Above each rover wheel stands a steering motor in a tube, and its upper end with the encoder sticks out. Design the cover for it.

Datum is the underside of the collar at the tube's top. The collar is 56 mm across and 10 mm high, with two M3 threads at half its height, each 37° to one side of the inboard direction. The motor is 36 mm across and ends 41 mm above the datum. Its 5 mm cable leaves inboard, 24 mm up, through a push-in seal that needs an 11 mm hole; the cable's 10 mm plug has to pass the same hole.

Nothing loads the cover except knocks in handling. It stands in sun, blown sand and showers, and comes off when the encoder needs attention. Eight a year.

With eight a year and no mould to pay for, the cover is turned from 6061 bar: bored and turned in one chucking, then the crown, then the cross holes in a jig.

It slips over the 56 mm collar with a 2 mm wall, which makes it 60 mm across. Above the collar the bore steps in to 54 mm. That step lands on the collar's top and sets the height, so the screws only have to hold the cover down. They pass through two 3.4 mm holes, 5 mm up.

At 56 mm tall with a 3 mm top, it leaves 12 mm above the motor. The top edge has an 8 mm bevel.

The single 11 mm hole, 24 mm up, faces inboard. The plug goes out through it before the cover is lowered, and the seal closes round the cable afterwards. There is no opening in the top for rain.

The part in build123d (millimetres):

```python
"""Column cap."""

import math
from build123d import *

CLEAR = {3: 3.4, 4: 4.5, 5: 5.5, 6: 6.6, 8: 9, 10: 11}  # ISO 273 clearance holes
SUNK_HEAD = {3: (6.72, 1.86, 2), 4: (8.96, 2.48, 2.5), 5: (11.2, 3.1, 3)}  # ISO 10642
EDGE = 0.4  # lead-in chamfer of bores, spigots and shaft ends
PLUG_HOLE = 11
COLLAR_L = 10
COLUMN_CAP_D, COLUMN_CAP_Z, COLUMN_TOP, COLUMN_CAP_WALL, COLUMN_CAP_BEVEL = 60, 352, 408, 2, 8
COLUMN_CABLE_Z = 376
UNDER = (Align.CENTER, Align.CENTER, Align.MAX)


def spot(point, way):
    """A place on a face; its z points out of the face."""
    return Location(Plane(origin=point, z_dir=way))


def drill(d, depth, cbore=None, sink=None, point=False):
    """A hole at each current place, with a counterbore (across, deep), a countersink for that screw, or the drill's point."""
    Cylinder(d / 2, depth, align=UNDER, mode=Mode.SUBTRACT)
    if cbore:
        Cylinder(cbore[0] / 2, cbore[1], align=UNDER, mode=Mode.SUBTRACT)
    if sink:
        Cone(0.5, SUNK_HEAD[sink][0] / 2, SUNK_HEAD[sink][0] / 2 - 0.5, align=UNDER, mode=Mode.SUBTRACT)
    if point:
        with Locations((0, 0, -depth)):
            Cone(0, d / 2, d / 2 / math.tan(math.radians(59)), align=UNDER, mode=Mode.SUBTRACT)


def broken(section):
    """A turned section (diameter, z) as (radius, z), with its outer corners chamfered."""
    points = [Vector(d / 2, z) for d, z in section]
    turn = math.copysign(1, sum(a.cross(b).Z for a, b in zip(points, points[1:] + points[:1])))
    out = []
    for before, p, after in zip(points[-1:] + points, points, points[1:] + points[:1]):
        a, b = p - before, after - p
        square = a.normalized().cross(b.normalized()).Z * turn > 0.99
        out += [p - a.normalized() * EDGE, p + b.normalized() * EDGE] if square and p.X > 0 and min(a.length, b.length) > 3.5 * EDGE else [p]
    return [(p.X, p.Y) for p in out]


def half_section(points):
    """The sketch that a round piece is revolved from; points are (radius, z)."""
    with BuildSketch(Plane.XZ) as sketch:
        Polygon(*points, align=None)
    return sketch.sketch


def from_base(points, z0):
    return [(d, z - z0) for d, z in points]


COLLAR_D = COLUMN_CAP_D - 2 * COLUMN_CAP_WALL
CAP_SCREW_WAYS = [(0.6, 0.8, 0), (-0.6, 0.8, 0)]


def radial(d, z, ways):
    return [spot((d / 2 * x, d / 2 * y, z), (x, y, 0)) for x, y, _ in ways]


COLUMN_CAP_SECTION = from_base([
    (COLLAR_D, COLUMN_CAP_Z), (COLUMN_CAP_D, COLUMN_CAP_Z), (COLUMN_CAP_D, COLUMN_TOP - COLUMN_CAP_BEVEL), (COLUMN_CAP_D - 2 * COLUMN_CAP_BEVEL, COLUMN_TOP), (0, COLUMN_TOP),
    (0, COLUMN_TOP - 3), (COLLAR_D - 12, COLUMN_TOP - 3), (COLLAR_D - 2, COLUMN_TOP - COLUMN_CAP_BEVEL), (COLLAR_D - 2, COLUMN_CAP_Z + COLLAR_L),
    (COLLAR_D, COLUMN_CAP_Z + COLLAR_L)], COLUMN_CAP_Z)

with BuildPart() as part:
    revolve(half_section(broken(COLUMN_CAP_SECTION)), Axis.Z)
    with Locations(*radial(COLUMN_CAP_D, COLLAR_L / 2, CAP_SCREW_WAYS)):
        drill(CLEAR[3], COLUMN_CAP_WALL + 1)
    with Locations(*radial(COLUMN_CAP_D, COLUMN_CABLE_Z - COLUMN_CAP_Z, [(0, 1, 0)])):
        drill(PLUG_HOLE, COLUMN_CAP_WALL + 3)

result = part.part
```
